- Front half of the housing of a curtain motor that hangs under a rod. Indoors; must survive a 1 m fall.
- Datum: x from the middle, y from the parting plane (front negative), z from the underside.
- Rear shell: meets at y = 0; four 2.2 mm screws from behind at (±12, 8.5) and (±15.5, 87), joint at y = -8.
- Board: front face at y = -17.9, screws at (±12, 27) and (±12, 77).
- Bearing 10 × 3: y = -19.7 to -16.7, z = 101.5, 25 N downward. Wheel: 30 across, front end at y = -15.5.
- Battery: 37.5 × 19, centre y = 3, z = 13 to 82, 90 g.
- Front face: sensor ring 10 (z = 78.5), button 8.2 (61.5), lamp 2 (52.5), USB-C 8.94 × 3.26 (23.5).
- Side modules at x = ±22.5: keys 4.4 × 10 on y = 0, z = 22 and 74; latch barbs 8 high, z = 57, hooking at y = -14.
- 100,000 a year.

Nearly everything here is reached from behind, so the shell is an open box in moulded PC-ABS that parts at its rim. This material is tough and gives a good visible face. The wall is 2 mm.

Bosses for screws and board, the bearing housing and the battery ribs all run along y with draft and leave the mould with the core. The key notches lie on the parting plane and are open to the rim. Only the two latch windows need side slides. Their mouths flare, so the barbs find them.

The bearing housing is tied to the top wall, because it takes 25 N. Its seat is 10.02 mm with a lead-in, so the ring finds it when the halves close. Long ribs 1.1 mm thick follow the battery's round flanks and are tied to the side walls; in a fall they spread its load along the cells. A lip 1.2 mm high locates the rear shell.

CAD program (CadQuery, mm):

```python
"""Front shell."""

import math
import cadquery as cq

WIDTH, DEPTH, HEIGHT = 65, 51.6, 111.5
MID = 57  # height of the widest line, and of the latches
SEAM = 22.5  # half the width of the main unit
DRAFT = 0.7
SLOPE = math.tan(math.radians(DRAFT))
LEAN = math.tan(math.radians(1.2))  # draft of the top and the bottom
SKIN = [
    (0, DEPTH / 2, 0, HEIGHT, 5, 12),
    (12, 25.1, 0.6, 111, 4.6, 12),
    (SEAM, 23.5, 2.6, 109.3, 4.2, 12),
    (26, 22.7, 5.5, 106.5, 4.1, 9),
    (28, 21.9, 9.5, 103.5, 4, 8),
    (30, 20.3, 16, 98.5, 3.8, 6.5),
    (31.4, 17, 25, 91, 3.4, 5),
    (32.2, 10.5, 37, 79, 2.7, 3.2),
    (WIDTH / 2, 1.5, 54, 60, 2, 2),
]
FACE = -DEPTH / 2
WALL, RIB = 2, 1.2
LIP = 1.2  # of the front shell, in the rear shell's rebate
PLAY = 0.2  # between mouldings that slide
BOND = 0.1  # gap of glued seats
SENSOR_Z = 78.5
RING_D = 10
RING_FLANGE = 1
RING_TUBE_D = 8.4
BUTTON_Z, BUTTON_D = 61.5, 8.2
BUTTON_SEAT = -23.5
BUTTON_FLANGE_D = 10.4
LAMP_Z, LAMP_D = 52.5, 2
PIPE_SEAT = -23.8
PIPE_D = 3
USB_Z, USB_OPENING = 23.5, (9.4, 3.7)
PILOT_D = 1.7
BOSS_D = 4.8
BODY_SCREWS = [(s * x, z) for x, z in ((12, 8.5), (15.5, 87)) for s in (-1, 1)]
BOSS_JOINT = -8
BOARD_BACK, BOARD_T = -16.7, 1.2
BOARD_FRONT = BOARD_BACK - BOARD_T
BOARD_W = 31
BOARD_SCREWS = [(s * 12, z) for z in (27, 77) for s in (-1, 1)]
PACK_W = 37.5
PACK_T = 19
PACK_Y = 3
CRADLES = (34, 66)
SADDLE_X, SADDLE_Y, SADDLES = BOARD_W / 2 + 0.6, -2.5, ((17, 49), (CRADLES[1] - 0.5, 80))  # the pack's flanks lie on these ribs of the front shell
WHEEL_Z, WHEEL_D, WHEEL_FRONT = 101.5, 30, -15.5
WHEEL_GAP = 0.5
FRONT_BEARING, FRONT_BEARING_Y = (6, 10, 3), -16.7  # MR106: bore, outside, width
KEYS = (22, 74)
KEY_W = 4.4
KEY_L = 10
KEY_PLAY = 0.3
MOUTH_DEPTH = 1
MOUTH_ANGLE = 35
LATCH_BACK = -12.3
LATCH_TRAVEL = 1.5
BARB_H = 8
BARB_LEG = -14
CHANNEL = LATCH_TRAVEL + LATCH_BACK  # where a barb's back comes to when its latch gives way


def at_y(y, x=0, z=0):
    """Sketch in x, z; extrudes toward the front."""
    return cq.Workplane("XZ", origin=(x, y, z))


def pin(d, length, start, way=-1):
    """A drafted round that starts at d and grows toward the front (-1) or rear (1), or shrinks the other way if length is negative."""
    direction = (0, math.copysign(1, way * length), 0)
    return cq.Workplane(obj=cq.Solid.makeCone(d / 2, d / 2 + length * SLOPE, abs(length), start, direction))


def between(rows, count):
    """Rows at even steps, on curves that pass through the given ones and never overshoot them."""
    steps = [math.dist(a[:4], b[:4]) for a, b in zip(rows, rows[1:])]
    rates = [[(v - u) / h for u, v in zip(a, b)] for a, b, h in zip(rows, rows[1:], steps)]
    slopes = [rates[0], *([2 * p * q / (p + q) if p * q > 0 else 0 for p, q in zip(a, b)] for a, b in zip(rates, rates[1:])), rates[-1]]
    out = []
    for i in range(count):
        s, k = i * sum(steps) / (count - 1), 0
        while k < len(steps) - 1 and s > steps[k]:
            s, k = s - steps[k], k + 1
        t, h = s / steps[k], steps[k]
        weights = (1 + 2 * t) * (1 - t) ** 2, t * t * (3 - 2 * t), t * (1 - t) ** 2 * h, t * t * (t - 1) * h
        out.append([sum(w * v for w, v in zip(weights, four)) for four in zip(rows[k], rows[k + 1], slopes[k], slopes[k + 1])])
    return out


def inset(x, y, z, wall):
    """The point of the skin that lies one wall further in."""
    return x * (1 - 2 * wall / WIDTH), y * (1 - 2 * wall / DEPTH), MID + (z - MID) * (1 - 2 * wall / HEIGHT)


def skin_section(row, wall=0):
    """The closed outline of one row of SKIN."""
    x, half, bottom, top, full, rear = row
    points = []
    for k in range(48):
        angle = math.radians(7.5 * k)
        c, s = math.cos(angle), math.sin(angle)
        n = rear if c > 0 and s > 0 else full
        r = (abs(c) ** n + abs(s) ** n) ** (-1 / n)
        y, high = half * r * c, top - MID if s > 0 else MID - bottom
        points.append(cq.Vector(*inset(x, y, MID + (high - LEAN * abs(y)) * r * s, wall)))
    return cq.Wire.assembleEdges([cq.Edge.makeSpline(points, periodic=True, parameters=list(range(49)))])


def middle_rows():
    """The rows of the main unit, from left to right."""
    return between([(-row[0], *row[1:]) for row in SKIN[3:0:-1]] + SKIN[:4], 15)


def half_body(wall, past=0):
    """The front half of the main unit, solid, one wall inside its skin and reaching past the parting."""
    skin = cq.Solid.makeLoft([skin_section(row, wall) for row in middle_rows()])
    return (
        cq.Workplane("XY", origin=(0, 0, -5))
        .polyline([(s * (SEAM - wall - y * SLOPE), -y) for s, y in ((-1, -past), (1, -past), (1, 30), (-1, 30))])
        .close()
        .extrude(HEIGHT + 10)
        .intersect(cq.Workplane(obj=skin))
    )


def parting_prism(wall):
    """The main unit's outline on its parting, one wall inside the skin, as deep as the lip."""
    bottom, top = ([inset(row[0], 0, row[k], wall)[::2] for row in middle_rows()] for k in (2, 3))
    return (
        at_y(LIP)
        .spline(bottom)
        .lineTo(*top[-1])
        .spline(top[::-1])
        .close()
        .extrude(LIP + 0.3)
        .intersect(cq.Workplane().box(2 * (SEAM - wall), DEPTH, 3 * HEIGHT))
    )


def wheel_opening():
    """The room for the wheel in the top of the shell."""
    end = WHEEL_GAP - WHEEL_FRONT
    return pin(WHEEL_D + 2 * WHEEL_GAP, end + 2 * LIP, (0, -end, WHEEL_Z), 1)


def side_window(side, y0, y1, z0, z1):
    """A hole in a side wall of the main unit, with a flared mouth."""
    flare = (MOUTH_DEPTH + 0.2) * math.tan(math.radians(MOUTH_ANGLE))
    sections = []
    for x, more in ((SEAM - WALL - 0.6, 0), (SEAM - MOUTH_DEPTH, 0), (SEAM + 0.2, flare), (SEAM + 0.4, flare)):
        corners = (y0 - more, z0 - more), (y1 + more, z0 - more), (y1 + more, z1 + more), (y0 - more, z1 + more)
        sections.append(cq.Wire.makePolygon([cq.Vector(side * x, y, z) for y, z in corners], close=True))
    return cq.Workplane(obj=cq.Solid.makeLoft(sections, True))


def latch_window(side):
    """The hole in the front shell behind which a barb catches."""
    return side_window(side, BARB_LEG - PLAY, CHANNEL + 0.3, MID - BARB_H / 2 - 0.3, MID + BARB_H / 2 + 0.3)


def key_windows():
    """The notches on the parting that take the side modules' keys; the lower one sets the height."""
    half = (KEY_W + KEY_PLAY) / 2
    return [side_window(side, -half, half, z - (KEY_L + play) / 2, z + (KEY_L + play) / 2) for side in (-1, 1) for z, play in zip(KEYS, (KEY_PLAY, 2 * KEY_PLAY))]


def pack_outline(y):
    """The battery's section, as a prism along Z about that y."""
    return cq.Workplane("XY", origin=(0, y, 0)).slot2D(PACK_W, PACK_T).extrude(HEIGHT)


def saddle(low, high, *ties):
    """A drafted rib along the right cell, tied to the side wall at its ends and at the given heights."""

    def comb(more):
        teeth = []
        for z in (low + 0.5, *ties, high - 0.5):
            root, tip = SADDLE_X + RIB - 0.1 + more, SEAM + more
            z0, z1 = z - 0.5 - more, z + 0.5 + more
            teeth += [(root, z0), (tip, z0), (tip, z1), (root, z1)]
        return [(SADDLE_X - more, low - more), *teeth[1:-1], (SADDLE_X - more, high + more)]

    return (
        at_y(SADDLE_Y)
        .polyline(comb(0))
        .close()
        .workplane(offset=DEPTH / 2)
        .polyline(comb(DEPTH / 2 * SLOPE))
        .close()
        .loft(ruled=True)
    )


def front_ribs():
    """Bosses, seats and cradles inside the front shell."""
    # saddles along the cells, tied to the side walls; the latches' barbs pass between them
    right = saddle(*SADDLES[0], CRADLES[0]).union(saddle(*SADDLES[1]))
    ribs = right.mirror("YZ", union=True).cut(pack_outline(PACK_Y))
    for x, z in BODY_SCREWS:
        ribs = ribs.union(pin(BOSS_D - 0.3, 20, (x, BOSS_JOINT, z)))
    for x, z in BOARD_SCREWS:
        ribs = ribs.union(pin(BOSS_D, 10, (x, BOARD_FRONT, z)))

    # bearing housing, tied to the top wall
    y, more = FRONT_BEARING_Y + 0.1, 2 * 10 * SLOPE
    tie = (
        at_y(y, z=(WHEEL_Z + HEIGHT) / 2)
        .rect(8, HEIGHT - WHEEL_Z)
        .workplane(offset=10)
        .rect(8 + more, HEIGHT - WHEEL_Z + more)
        .loft(ruled=True)
    )
    housing = (
        pin(FRONT_BEARING[1] + 2.8, 10, (0, y, WHEEL_Z))
        .union(tie)
        .cut(pin(FRONT_BEARING[1] - 1.8, -10, (0, y, WHEEL_Z), 1))
    )

    return (
        ribs.union(housing)
        .union(at_y(BUTTON_SEAT, z=BUTTON_Z).circle(BUTTON_FLANGE_D / 2 + 0.3).extrude(2))
        .union(pin(PIPE_D + 2, 5, (0, PIPE_SEAT + 2.5, LAMP_Z)))
        .intersect(half_body(WALL / 2))
    )


bore, outside, width = FRONT_BEARING
shell = half_body(0).cut(half_body(WALL, 1))
shell = shell.union(parting_prism(WALL / 2 + 0.05).cut(parting_prism(WALL - 0.05)))
for opening in (wheel_opening(), latch_window(-1), latch_window(1), *key_windows()):
    shell = shell.cut(opening)
shell = shell.union(front_ribs())

seat = outside / 2 + 0.01  # the standing ring is a push fit, shut in by the hub
shell = shell.cut(
    cq.Workplane("XY", origin=(0, FRONT_BEARING_Y, WHEEL_Z))
    .polyline([
        (0, 1),
        (seat + 1.6, 1),
        (seat + 1.5, 0.1),
        (seat + 0.7, 0.1),
        (seat, -0.7),
        (seat, -width),
        (seat - 0.8, -width),
        (seat - 0.8, -width - 0.4),
        (0, -width - 0.4),
    ])
    .close()
    .revolve(360, (0, 0, 0), (0, 1, 0))
)

for x, z in BODY_SCREWS:
    shell = shell.cut(pin(PILOT_D + 0.1, -12 if z < MID else -14, (x, BOSS_JOINT, z), 1))
shell = shell.cut(at_y(BOARD_FRONT).pushPoints(BOARD_SCREWS).circle(PILOT_D / 2).extrude(5.8))

shell = shell.cut(
    at_y(FACE + WALL + 1)
    .moveTo(0, SENSOR_Z).circle(RING_TUBE_D / 2 + BOND)
    .moveTo(0, BUTTON_Z).circle((BUTTON_D + 0.4) / 2)
    .moveTo(0, LAMP_Z).circle(LAMP_D / 2)
    .moveTo(0, USB_Z).slot2D(*USB_OPENING)
    .extrude(WALL + 2)
)
shell = shell.cut(at_y(FACE + RING_FLANGE, z=SENSOR_Z).circle(RING_D / 2 + BOND).extrude(2))
shell = shell.cut(at_y(PIPE_SEAT, z=LAMP_Z).circle(PIPE_D / 2 + BOND).extrude(-3))

result = shell
```
